We need the piece that joins the robot's shoulder shaft to its upper arm tube, 40 a year. Take the shaft's axis as z, with z = 0 at the underside of its flange.

- Shaft flange: 68 mm across, 6 mm thick, six M6 threads on a 26 mm radius, every 60° from the x axis. Two 8 mm dowels on the same radius, at 30° and 150°, stand up to z = 12. Wires rise through the shaft's middle.
- Tube: 60 mm outside, 2 mm wall, axis along x at z = 32, starting at x = 59. It has three screw holes for M4 at x = 77, 120° apart, one of them facing +z.
- A round circuit board, 78 mm across, sits over the shaft on 10 mm spacers, with three M3 holes on a 34 mm radius. Its plugs need 30 mm above it, and its wires must reach the tube. A flat cap closes the top.

The joint can push 225 N·m through this piece. It works outdoors and is hosed down.

The piece is a joint, a tube socket and a board housing at once, so I mill it from one block of 6061.

A drum of 48 mm radius, 64 mm high, holds an 84 mm pocket. That leaves 3 mm round the board and a 6 mm wall, just enough for the cap's four M3 threads. A 68.05 mm recess centres the flange. The floor above it is 6 mm thick, and the M6 screws go in from inside the pocket. One dowel gets a hole and the other a slot, so their spacing may stray while both carry torque.

The tube slides over a 55.8 mm spigot, 35 mm long, which leaves 0.1 mm all round for adhesive. Three M4 threads back up the bond. Bored to 48 mm, the spigot sees 225,000 / 7,717 = 29 MPa. A 25 mm hole leads the wires from the pocket into the tube.

Bare metal faces would let the hose's water in under the cap, and past the flange through the screw holes and the dowel slot. So the cap goes on a 0.5 mm gasket, coated on both sides with non-setting sealant, and the flange is bedded in liquid gasket. The M6 threads run right through the flange, and the M4 threads right through the spigot's wall, so these screws go in with medium threadlocker, which also seals them.

The part in build123d (millimetres):

```python
"""Shoulder hub."""

from math import acos, atan2, cos, degrees, dist, hypot, radians, sin
from types import SimpleNamespace as Sizes
from build123d import *

def polar(r, angle):
    return r * cos(radians(angle)), r * sin(radians(angle))


def ring_of(r, count, first=0):
    return [polar(r, first + 360 * k / count) for k in range(count)]


def both(*points):
    """Each point and its mirror image about the first axis."""
    return [(u, side * v) for u, v in points for side in SIDES]


def grid(u, v):
    return both((-u, v), (u, v))


SIDES = (-1, 1)  # left, right
PITCH = {2.5: 0.45, 3: 0.5, 4: 0.7, 5: 0.8, 6: 1, 8: 1.25}
CLEARANCE = {2.5: 2.9, 3: 3.4, 4: 4.5, 5: 5.5, 6: 6.6, 8: 8.4}
LEAD_IN = 0.5
PLAY = 0.05
BOND = 0.2
DOWEL_SLOT = Sizes(travel=0.5, play=0.02)
SPACER_STUD = 4
JOINT_BOARD = Sizes(d=78, eye=20, holes=ring_of(34, 3, 90), in_hull=(-108, -63), in_turret=(96, 42))
ARM_MOTOR = Sizes(d=36, stator=34, stack=(50, 37, 18), pilot=19, shaft=8, reach=20, key=3, m=3, screws=ring_of(13.5, 3, 30), square=False)
ARM_WORM = Sizes(name="Arm worm", module=2.5, d=27.5, half=17, bearings=("30202", "30202"), far=-26, near=30, mount=54, end=57, clock=0)
SOCKET = Sizes(long=47, bore=52, step=13, neck=48, plate=(60, 62), bolts=grid(24, 26), screws=ring_of(21.7, 4, 45), shear_screws=(21, 39),
               lead=21.75, lead_d=7, bush=12)
HEAVY_SHAFT = dict(d=35, bore=20, land=40, seal=55, hub=49, nut=48, pitch=1.5, key="10x8x28", bearing="6907", flange=68, m=6, bolts=ring_of(26, 6),
                   dowel=8, dowels=[polar(26, 30), polar(26, 150)], tether=35)
ELBOW = Sizes(name="Elbow", worm=ARM_WORM, motor=ARM_MOTOR, case="Arm gearmotor", side=1, teeth=29, face=20, half=15, inner=25, shoulder=25, out=32,
              back=-43, room=84, **HEAVY_SHAFT)
SHAFT_FLANGE = 6
TUBE_D, TUBE_WALL = 60, 2
ARM_HUB = Sizes(r=48, room=84, floor=12, neck=50, collar=59, collar_d=63, tube=32, spigot=35, screw=77, shoulder=64, elbow=80, screws=ring_of(45, 4, 45))
ADD = Mode.ADD
CUT = Mode.SUBTRACT
DOWN = (Align.CENTER, Align.CENTER, Align.MAX)
WAYS = {"+X": (1, 0, 0), "-X": (-1, 0, 0), "+Y": (0, 1, 0), "-Y": (0, -1, 0), "+Z": (0, 0, 1), "-Z": (0, 0, -1)}
CENTRE = [(0, 0)]


def outline(*corners):
    """A polygon; a third number rounds that corner."""
    with BuildSketch() as s:
        Polygon(*[c[:2] for c in corners], align=None)
        for x, y, r in (c for c in corners if len(c) == 3):
            fillet(s.vertices().sort_by_distance((x, y, 0))[0], r)
    return s.sketch


def discs(d, points=CENTRE):
    with BuildSketch() as s:
        with Locations(*points):
            Circle(d / 2)
    return s.sketch


def slot(a, b, width):
    with BuildSketch() as s:
        with Locations(((a[0] + b[0]) / 2, (a[1] + b[1]) / 2)):
            SlotCenterToCenter(dist(a, b), width, rotation=degrees(atan2(b[1] - a[1], b[0] - a[0])))
    return s.sketch


def drum(r, corners):
    """A circle about the origin that runs out along its tangents to corners, given anticlockwise."""
    touch = [polar(r, degrees(atan2(c[1], c[0]) + way * acos(r / hypot(*c[:2])))) for c, way in ((corners[0], -1), (corners[-1], 1))]
    with BuildSketch() as s:
        with BuildLine():
            Polyline(touch[0], *[c[:2] for c in corners], touch[1])
            TangentArc(touch[1], touch[0], tangent=(-touch[1][1], touch[1][0]))
        make_face()
        for x, y, radius in (c for c in corners if len(c) == 3):
            fillet(s.vertices().sort_by_distance((x, y, 0))[0], radius)
    return s.sketch


def pad(sketch, a, b, plane=Plane.XY, mode=ADD):
    """Extrudes a sketch between two levels above a plane."""
    extrude(plane.offset(min(a, b)) * sketch, abs(b - a), dir=plane.z_dir, mode=mode)


def pocket(sketch, a, b, plane=Plane.XY):
    pad(sketch, a, b, plane, CUT)


def turned(*corners, plane=Plane.XY, mode=ADD):
    """Revolves corners (diameter, level) about the plane's normal; a third number chamfers that corner."""
    points, plain = [], [Vector(c[0] / 2, c[1]) for c in corners]
    for k, c in enumerate(corners):
        beside = (plain[k - 1], plain[(k + 1) % len(plain)])
        points += [plain[k] + (p - plain[k]).normalized() * c[2] for p in beside] if len(c) == 3 else [plain[k]]
    revolve(plane.location * (Plane.XZ * outline(*[(p.X, p.Y) for p in points])), Axis(plane.origin, plane.z_dir), mode=mode)


def spots(points, level, way="+Z"):
    """Places on a face that looks that way; points are the other two coordinates, in the order x, y, z."""
    axis = "XYZ".index(way[1])
    return [Location(Plane((*p[:axis], level, *p[axis:]), x_dir=WAYS["+X" if axis else "+Y"], z_dir=WAYS[way])) for p in points]


def drilled(places, d, depth):
    with Locations(*places):
        Cylinder(d / 2, depth, align=DOWN, mode=CUT)


def seat(places, d, depth, lead=LEAD_IN):
    """A bore with a lead-in."""
    drilled(places, d, depth)
    with Locations(*places):
        Cone(d / 2, d / 2 + lead, lead, align=DOWN, mode=CUT)


def tapped(places, m, depth):
    """A blind thread, with its core hole two pitches deeper."""
    drilled(places, m, depth)
    drilled(places, round(m - PITCH[m] + 0.001, 2 if m < 3 else 1), depth + 2 * PITCH[m])


def slotted(places, d, travel, depth):
    """A hole that is drawn out both ways along each place's x."""
    for place in places:
        pocket(slot((-travel, 0), (travel, 0), d), -depth, 0, Plane(place))


def hole_and_slot(places, d, depth, hole=drilled):
    """Takes a pair of dowels. The second stands in a slot that points at the first, so that their distance may stray and both still bear torque."""
    first, second = places
    hole([first], d, depth)
    toward = Plane(second.position, x_dir=first.position - second.position, z_dir=Plane(second).z_dir)
    slotted([Location(toward)], d + DOWEL_SLOT.play, DOWEL_SLOT.travel, depth)


TUBE_SCREWS = [Location(Plane((ARM_HUB.screw, y, z), x_dir=(1, 0, 0), z_dir=(0, y, z))) for y, z in ring_of(TUBE_D / 2, 3, 90)]


def hub_outline():
    return drum(ARM_HUB.r, [(ARM_HUB.neck, side * (TUBE_D / 2 + 2)) for side in SIDES])


wide = ARM_HUB.shoulder

spigot, end = TUBE_D - 2 * TUBE_WALL - BOND, ARM_HUB.collar + ARM_HUB.spigot
with BuildPart() as p:
    pad(hub_outline(), 0, wide)
    turned((0, ARM_HUB.neck), (ARM_HUB.collar_d, ARM_HUB.neck), (ARM_HUB.collar_d, ARM_HUB.collar), (spigot, ARM_HUB.collar), (spigot, end, 1), (0, end),
           plane=Plane.YZ.shift_origin((0, 0, ARM_HUB.tube)))
    pocket(discs(ARM_HUB.room), ARM_HUB.floor, wide)
    seat(spots(CENTRE, 0, "-Z"), ELBOW.flange + PLAY, SHAFT_FLANGE)
    pocket(discs(ELBOW.bore + 2), 0, ARM_HUB.floor)
    drilled(spots(ELBOW.bolts, ARM_HUB.floor), CLEARANCE[ELBOW.m], ARM_HUB.floor)
    hole_and_slot(spots(ELBOW.dowels, ARM_HUB.floor), ELBOW.dowel, ARM_HUB.floor)
    drilled(spots([(0, ARM_HUB.tube)], end, "+X"), SOCKET.neck, end - ARM_HUB.neck)
    drilled(spots([(0, ARM_HUB.tube + 6)], end, "+X"), 25, end - 30)
    drilled([Pos(0, 0, ARM_HUB.tube) * place for place in TUBE_SCREWS], 4, 12)
    tapped(spots(JOINT_BOARD.holes, ARM_HUB.floor), 3, SPACER_STUD + 0.3)
    tapped(spots(ARM_HUB.screws, wide), 3, 6)

result = p.part
```
